An industrial arm keeps its position counts with a small battery board, which a fitter must be able to draw out of the base by hand. Design the hatch that closes the opening and carries the board. The opening is 80 by 67 mm, in the middle of a flat recess of 108 by 92 mm with R6.5 corners, where four M4 holes lie on a 94 by 78 mm rectangle. The board measures 72 by 62 mm, has four M3 holes on 63 by 53 mm, and must sit 10 mm behind the hatch. Sites are dry and dusty. 600 are needed a year.

The board has to come out with the hatch, so one flat plate does both jobs. I make it 106 by 90 mm, which leaves 1 mm all round in the recess, with R6 corners. It overlaps the opening by 13 mm at the sides and 11.5 mm at top and bottom, enough for a broad land with the screws in it. Without a gasket that joint isn't dust-tight: a little fine dust can creep in, which the arm's IP50 rating allows.

It is laser-cut from 2 mm DC01 steel and painted. Steel of that thickness can grip pressed-in standoffs, so the board needs no frame. Their four 4.2 mm holes are drilled and reamed after cutting, because a press fit needs a truer hole than the laser leaves. The four 4.5 mm holes for the M4 screws stay as cut. The board passes the opening with 4 mm to spare at each side and 2.5 mm above and below.

The plate alone has nothing to grip: it lies sunk in the recess, and no finger enters a gap of 1 mm. I therefore choose standoffs that are threaded right through and open to the outside. They are 12 mm long and end flush with the hatch's face; the board's screws fill 6.4 mm of them from behind, which leaves 5.6 mm. With the M4 screws out, the fitter turns an M3 screw of 20 mm up to 5 mm into each of two standoffs, and pulls the hatch out by the 15 mm that stand out.

CAD program (CadQuery, mm):

```python
"""Battery hatch. Its back lies on Z = 0, with the origin in its middle; +Z points out of the base."""

import cadquery as cq

CLEARANCE = {3: 3.4, 4: 4.5, 5: 5.5, 6: 6.6, 8: 9, 10: 11, 12: 13.5}


def corners(width, height):
    return [(i * width / 2, j * height / 2) for i, j in ((1, 1), (-1, 1), (-1, -1), (1, -1))]


HATCH_SIZE, HATCH_SHEET = (106, 90), 2
HATCH_SCREWS = corners(94, 78)
BOARD_HOLES = corners(63, 53)
STANDOFF_D = 4.2  # pressed in, and threaded right through: M3 screws turned in from outside draw the hatch out


result = (
    cq.Workplane("XY")
    .box(*HATCH_SIZE, HATCH_SHEET, centered=(True, True, False))
    .edges("|Z")
    .fillet(6)
    .faces(">Z")
    .workplane(origin=(0, 0, 0))
    .pushPoints(HATCH_SCREWS)
    .hole(CLEARANCE[4])
    .faces(">Z")
    .workplane(origin=(0, 0, 0))
    .pushPoints(BOARD_HOLES)
    .hole(STANDOFF_D)
)
```
